A toy robot's arm is posed by hand. This piece is its short upper arm, and also shows as a band round the back of the shoulder. Datum: the shoulder's axis and the seam between the shoulder's two halves; x points along the arm.
- Shoulder: 37 mm across. Its halves close round the piece and leave 7.5 mm on each side of the seam. Two screw sleeves, 6.3 mm across, cross that space at x = -11.5 and 12.5.
- Elbow: a parallel axis at x = 35. Two trunnions, 11.05 mm across, enter from both sides. Between them, at the seam, a 9 by 1.5 mm O-ring sits on a 9 mm spigot and needs squeezing to 1.2 mm for friction.
- Forearm: its opening is 15.6 mm wide, and its ends lie 8.2 mm from the elbow's axis. They must stop the elbow when straight and at 90°.
- Torque: about 0.05 N m. 200,000 a year.

Band and upper arm are one ABS moulding, 15 mm thick, so it fills the space between the shoulder's halves and needs no screw of its own. The two screw sleeves pass through 6.5 mm holes and keep it from turning.

I make it an open channel with 1.6 mm walls. The closed floor faces outward, where it is seen, and the open side faces the robot's body.

The elbow's bore is 11.4 mm, which squeezes the ring's cord to 1.2 mm. It is true only in the middle, where the ring runs, and opens slightly toward both ends so that two mould pins can leave it. A sleeve with a 1.6 mm wall surrounds it.

The arm is 16 mm high and ends in a radius of 8 mm round the elbow. That leaves 0.2 mm to the forearm's opening, whose ends meet the arm's straight flanks as stops.

The band stands 1.7 mm proud of the shoulder and has two rounded ends.

The part in CadQuery (millimetres):

```python
"""Elbow link. The strap round the shoulder's back and the short upper arm."""

from math import cos, radians, sin, tan
import cadquery as cq

BOTH = (1, -1)
WALL = 1.6
PIN_DRAFT = 0.6
BORE_LAND = 1.2
LEAD_IN = 0.4
ELBOW_RING = (9, 1.5)
SQUEEZED = 0.8  # of the cord
SCREW_WELL = 4.3
SHOULDER_R = 18.5
STRAP_R, STRAP_SPAN = 20.2, 52  # its round ends lie on the shoulder beyond that span
LINK_HALF, LINK_H = 7.5, 16
SHOULDER_SCREWS = [(-11.5, 0), (12.5, 0)]
ELBOW_X = 35


def polar(r, angle, about=(0, 0)):
    return about[0] + r * cos(radians(angle)), about[1] + r * sin(radians(angle))


def sign(value):
    return 1 if value > 0 else -1


def narrowing(height):
    """What a drafted side loses over a height."""
    return height * tan(radians(PIN_DRAFT))


def disc(r, z0, z1):
    """A drafted disc about the shoulder, r at z0 and narrower at z1."""
    high = abs(z1 - z0)
    return cq.Workplane(obj=cq.Solid.makeCone(r, r - narrowing(high), high, cq.Vector(0, 0, z0), cq.Vector(0, 0, sign(z1 - z0))))


def rod(at, z0, z1, d):
    return cq.Solid.makeCylinder(d / 2, abs(z1 - z0), cq.Vector(*at, min(z0, z1)), cq.Vector(0, 0, 1))


def post(at, root, tip, d):
    """A drafted pin, d across at its tip."""
    high = abs(tip - root)
    return cq.Solid.makeCone(d / 2 + narrowing(high), d / 2, high, cq.Vector(*at, root), cq.Vector(0, 0, sign(tip - root)))


def lead_in(at, mouth, way, d, depth=LEAD_IN):
    """The chamfer of a hole that runs from mouth along way."""
    return cq.Solid.makeCone(d / 2 + depth, d / 2, depth, cq.Vector(*at, mouth), cq.Vector(0, 0, way))


def ring_bore(ring):
    return ring[0] + 2 * SQUEEZED * ring[1]


LINK_FLOOR = LINK_HALF - WALL
START, END = 180 - STRAP_SPAN, 180 + STRAP_SPAN


def wedge_outline(inset, z):
    """The strap's span, open beyond its radius."""
    apex = (-inset / sin(radians(STRAP_SPAN)), 0)
    points = [apex, polar(2 * STRAP_R, START, apex), polar(2 * STRAP_R, END, apex)]
    return cq.Workplane("XY", origin=(0, 0, z)).polyline(points).close().val()


def arm_outline(inset, z):
    return cq.Workplane("XY", origin=(ELBOW_X / 2, 0, z)).slot2D(ELBOW_X + LINK_H - 2 * inset, LINK_H - 2 * inset).val()


def pocket_outline(inset, z):
    """The arm and the strap's span, rounded where they meet and open beyond the strap's radius."""
    r = LINK_H / 2 - inset
    upper, lower = polar(LINK_H / 2, START), polar(LINK_H / 2, END)
    upper_end, lower_end = polar(inset, START + 90, upper), polar(inset, END - 90, lower)
    return (
        cq.Workplane("XY", origin=(0, 0, z))
        .moveTo(*polar(2 * STRAP_R, START, upper_end))
        .lineTo(*upper_end)
        .threePointArc(polar(inset, START + 135, upper), polar(r, START))
        .threePointArc(polar(r, (START + 90) / 2), (0, r))
        .lineTo(ELBOW_X, r)
        .threePointArc((ELBOW_X + r, 0), (ELBOW_X, -r))
        .lineTo(0, -r)
        .threePointArc(polar(r, (END + 270) / 2), polar(r, END))
        .threePointArc(polar(inset, END - 135, lower), lower_end)
        .lineTo(*polar(2 * STRAP_R, END, lower_end))
        .close()
        .val()
    )


def drafted(outline, inset, z0, z1):
    """The outline at z0, narrowing toward z1."""
    wires = [outline(inset, z0), outline(inset + narrowing(z1 - z0), z1)]
    return cq.Workplane(obj=cq.Solid.makeLoft(wires, True))


# the strap and the arm
link = (
    disc(STRAP_R, -LINK_HALF, LINK_HALF)
    .intersect(drafted(wedge_outline, 0, -LINK_HALF, LINK_HALF))
    .union(drafted(arm_outline, 0, -LINK_HALF, LINK_HALF))
    .faces(">Z")
    .edges()
    .fillet(0.7)
)

# the ring in which the strap's round ends lie
band = disc(STRAP_R, -LINK_HALF, LINK_HALF).cut(disc(SHOULDER_R + 0.4, LINK_HALF, -LINK_HALF))
for way in BOTH:
    end = cq.Solid.makeCylinder(LINK_HALF - 0.7, 2 * STRAP_R, cq.Vector(0, 0, 0), cq.Vector(*polar(1, 180 + way * STRAP_SPAN), 0))
    link = link.union(band.intersect(cq.Workplane(obj=end)))

# the hollow
reach = disc(STRAP_R - WALL, -LINK_HALF, LINK_FLOOR).union(
    cq.Workplane("XY").box(ELBOW_X + LINK_H, LINK_H, 3 * LINK_HALF, centered=(False, True, True))
)
link = link.cut(drafted(pocket_outline, WALL, -LINK_HALF, LINK_FLOOR).intersect(reach))

# the elbow's boss and its long bore: it is true in the middle and opens toward both ends
elbow, bore = (ELBOW_X, 0), ring_bore(ELBOW_RING)
link = link.union(cq.Workplane(obj=post(elbow, LINK_FLOOR, -LINK_HALF, bore + 2 * WALL)))
link = link.cut(cq.Workplane(obj=rod(elbow, -LINK_HALF, LINK_HALF, bore)))
for way in BOTH:
    link = link.cut(cq.Workplane(obj=post(elbow, way * LINK_HALF, way * BORE_LAND, bore)))
    link = link.cut(cq.Workplane(obj=lead_in(elbow, way * LINK_HALF, -way, bore)))

for at in SHOULDER_SCREWS:
    link = link.cut(cq.Workplane(obj=rod(at, LINK_FLOOR, LINK_HALF, SCREW_WELL + 2.2)))

result = link
```
